Carries a lathe turret's tool disc; 200 a year. Sizes in mm, rearward from the disc's seat.

- Disc: 136 bore; eight M10, two 10 mm dowels on a 160 circle. Lip seal behind: 180.
- Toothed ring at 16: bore 104; twelve M8, two 8 mm dowels on a 124 circle.
- Lock piston: 101 bore, then a glide seal for a 90 shaft, at 106–111.
- From 124: reaction ring and 30216 bearing, bore 80, to 166. Bearing 30214 at 226–250, gear to 282, M70×2 nut.
- Inside: a standing tube, 49 across, with a 110 flange to −2, a 92 bell to 18, a 6010 bearing at 58–74 and a 50×72×8 oil seal behind it.
- The shaft enters from the front, through piston, reaction ring and front bearing.
- Loads: 9.7 kN cut at radius 190; 29 kN of oil force, rearward; index torque 160 N·m, 480 peak; 50 kN from the nut.

A tube has to stand inside this shaft while the disc turns round it, so the shaft starts as hollow 42CrMo4 bar. It is turned, and its seats are ground in one holding.

From the flange rearward the outside only steps down: 180, 104, 100, 90, 80, 70. That lets it pass through parts already in the housing.

Disc and toothed ring share one 16 mm flange. The cut's 9.7 × 0.19 = 1.84 kN·m therefore goes straight from one to the other and never twists the long shank. 

The shaft stays 100 thick as far as 94 behind the seat. The tube bearing's 80 seat then has a 10 wall; at 90 it would have 5. The step down to 90 has a 2 mm radius, and that land is nitrided for the glide seal.

Behind the seals the bore is 52, which clears the tube by 1.5 a side. Two keyways, opposite each other, share the gear's torque.

CAD program (build123d, mm):

```python
"""Main shaft. Its front end lies on z = 0, and z points rearward; the disc's seat is at z = 6.
Sizes ending in _Y count from the disc's front face, 106 ahead of that seat."""

from build123d import *

FIT = 0.03
TIGHT = 0.01  # on the shaft: bearing seats, dowels
PRESS = 0.02
RELIEF = (0.6, 2.5)  # grinding reliefs: depth, width
TOOL_R = 0.5
GROOVE_DEEP = 3
GROOVE_WIDE = 4.8
RIGHT = (1, 0, 0)
UP = (0, 0, 1)
DOWN = (0, 0, -1)
DISC_W = 106
LEAD_IN = 0.8
DISC_PILOT = 136
DISC_PCD = 160
TOOTH_ROOT = 2.5
MESH_Y = 138.5
JOURNAL_D = 90
BARREL_D = 100
JOURNAL_Y = 200
JOURNAL_ROOT = 2
REACTION_Y = 230
REACTION_T = 16
ROTATING_PCD = 124
B30216, B30214 = (80, 140, 28.25, 26, 22, 14.1, 21), (70, 125, 26.25, 24, 21, 12.9, 20)
B6010 = (50, 80, 16)
SHAFT_Y, FLANGE_D, ROTATING_Y, HUB_D, SHAFT_BORE, SHAFT_END_Y = 100, 180, 122, 104, 52, 408
CONE_Y = REACTION_Y + REACTION_T  # the main nut clamps cones and reaction ring with 50 kN, against the oil's 35.5 on that ring
SHAFT_STEP_Y = CONE_Y + B30216[3] - 1
OIL_SEAL, OIL_SEAL_ROOM = (B6010[0], 72, 8), (62, 3)  # keeps the gear oil out of the disc
STAGE_3 = (2, 18, 72, 360, 28)
NUT_Y = STAGE_3[3] + STAGE_3[4]
KEYS = {6: (6, 3.5, 2.8), 8: (7, 4, 3.3), 14: (9, 5.5, 3.8)}  # DIN 6885 by width: height, depth in shaft and in hub
MAIN_KEY = (14, 28, 371.5)
KEY_CORNER = {6: 1.5, 8: 2, 14: 3}  # the gear's keys are square-ended, and their keyways longer by this radius at each end
CARTRIDGE_FLANGE = 110
TUBE_Y = 104
TUBE_BEARING_Y = 164
BELL_D = 92
BELL_L = 20
TUBE_SEAT_Y = TUBE_BEARING_Y + B6010[2] + RELIEF[1] + 1
OIL_SEAL_Y = TUBE_SEAT_Y + 2


def spot(at, out):
    """A place on a face, its z pointing out of the metal."""
    return Plane(at, z_dir=out).location


def circle(pcd, count, start=0, z=0, out=DOWN):
    """Places on a bolt circle of a round piece; DOWN is its front."""
    return [Rot(0, 0, start + 360 * k / count) * spot((pcd / 2, 0, z), out) for k in range(count)]


DISC_BOLTS, DISC_DOWELS = (DISC_PCD, 8, 22.5), (DISC_PCD, 2, 0)
ROTATING_BOLTS, ROTATING_DOWELS = (ROTATING_PCD, 12, 15), (ROTATING_PCD, 2, 90)


def turned(*rows, mode=Mode.ADD):
    """Revolves a closed half section of (diameter, z) about z; a third number chamfers that corner, or rounds it if negative."""
    at, edges, points = [Vector(row[0] / 2, row[1]) for row in rows], [sum(row[2:]) for row in rows], []
    for k, edge in enumerate(edges):
        points += [at[k] + (at[n % len(at)] - at[k]).normalized() * edge for n in (k - 1, k + 1)] if edge > 0 else [at[k]]
    with BuildSketch(Plane.XZ) as half:
        Polygon(*points, align=None)
        for corner, edge in zip(at, edges):
            if edge < 0:
                fillet(half.vertices().sort_by_distance(corner)[0], -edge)
    return revolve(half.sketch, Axis.Z, mode=mode)


def seal_groove(d, z, way, deep=GROOVE_DEEP, wide=GROOVE_WIDE, radius=0):
    """An O-ring's groove in a bore (way 1) or on a shaft (-1)."""
    floor, mouth = d + 2 * way * deep, d - way
    turned((mouth, z - wide / 2), (floor, z - wide / 2, -radius), (floor, z + wide / 2, -radius), (mouth, z + wide / 2), mode=Mode.SUBTRACT)


def relief(d, shoulder, side, way=-1):
    """Lets the grinding wheel run out on one side of a shoulder, in a bore (way 1) or, with round corners, on a shaft (-1)."""
    seal_groove(d, shoulder + side * RELIEF[1] / 2, way, *RELIEF, TOOL_R * (way < 0))


def drill(places, *steps, point=True):
    """Stepped holes of (diameter, depth); the last step ends in the drill's point."""
    rows, top = [(0, 0)], 0
    for d, depth in steps:
        rows, top = rows + [(d, -top), (d, -depth)], depth
    tool = turned(*rows, (0, -top - 0.3 * steps[-1][0] * point), mode=Mode.PRIVATE)
    add([place * tool for place in places], mode=Mode.SUBTRACT)


def bore(places, *steps):
    drill(places, *steps, point=False)


def key_seat(d, key, y0=0, turn=0):
    """Where a key lies on a shaft that begins at y0."""
    return Rot(0, 0, turn) * Plane((d / 2 - KEYS[key[0]][1], 0, key[2] - y0), x_dir=UP, z_dir=RIGHT).location


def shaft_keyway(d, key, y0, turn=0, square=True):
    with BuildPart(mode=Mode.PRIVATE) as slot:
        with BuildSketch():
            if square:
                RectangleRounded(key[1] + 2 * KEY_CORNER[key[0]], key[0], KEY_CORNER[key[0]])
            else:
                SlotOverall(key[1], key[0])
        extrude(amount=key[0])
        fillet(slot.edges().group_by(Axis.Z)[0], TOOL_R)
    add(key_seat(d, key, y0, turn) * slot.part, mode=Mode.SUBTRACT)


pilot, hub, hub_y, front, rear = DISC_PILOT - FIT, HUB_D - FIT, MESH_Y - TOOTH_ROOT, B30216[0], B30214[0]
seal, bell = OIL_SEAL_Y + OIL_SEAL[2], TUBE_Y + BELL_L + 2
outside = [
    (pilot, SHAFT_Y, 0.8), (pilot, DISC_W), (FLANGE_D, DISC_W, 1.5), (FLANGE_D, ROTATING_Y, 0.5), (hub, ROTATING_Y), (hub, hub_y, 0.8), (BARREL_D, hub_y),
    (BARREL_D, JOURNAL_Y, 1), (JOURNAL_D, JOURNAL_Y, -JOURNAL_ROOT), (JOURNAL_D, REACTION_Y - 3), (JOURNAL_D - 2, REACTION_Y),
    (front + TIGHT, REACTION_Y), (front + TIGHT, SHAFT_STEP_Y, 1.5), (rear + TIGHT, SHAFT_STEP_Y),
    (rear + TIGHT, NUT_Y - 1), (rear - 3, NUT_Y - 1), (rear - 3, NUT_Y + 3), (rear, NUT_Y + 3), (rear, SHAFT_END_Y, 1.5),
]
inside = [
    (SHAFT_BORE, SHAFT_END_Y, 1), (SHAFT_BORE, seal + OIL_SEAL_ROOM[1], 1), (OIL_SEAL_ROOM[0], seal + OIL_SEAL_ROOM[1]), (OIL_SEAL_ROOM[0], seal),
    (OIL_SEAL[1], seal), (OIL_SEAL[1], TUBE_SEAT_Y, LEAD_IN), (B6010[1], TUBE_SEAT_Y), (B6010[1], bell, 1),
    (BELL_D + 2, bell), (BELL_D + 2, TUBE_Y + 2), (CARTRIDGE_FLANGE + 2, TUBE_Y + 2), (CARTRIDGE_FLANGE + 2, SHAFT_Y),
]
with BuildPart() as shaft:
    turned(*[(d, y - SHAFT_Y, *edge) for d, y, *edge in outside + inside])
    for d, y in ((BARREL_D, hub_y), (front, REACTION_Y), (rear, SHAFT_STEP_Y)):
        relief(d, y - SHAFT_Y, 1)
    relief(B6010[1], TUBE_SEAT_Y - SHAFT_Y, -1, 1)
    for holes, d in ((DISC_BOLTS, 10), (DISC_DOWELS, 10), (ROTATING_BOLTS, 8), (ROTATING_DOWELS, 8 - PRESS)):
        bore(circle(*holes), (d, ROTATING_Y - SHAFT_Y))
    for turn in (0, 180):
        shaft_keyway(rear, MAIN_KEY, SHAFT_Y, turn)

result = shaft.part
```
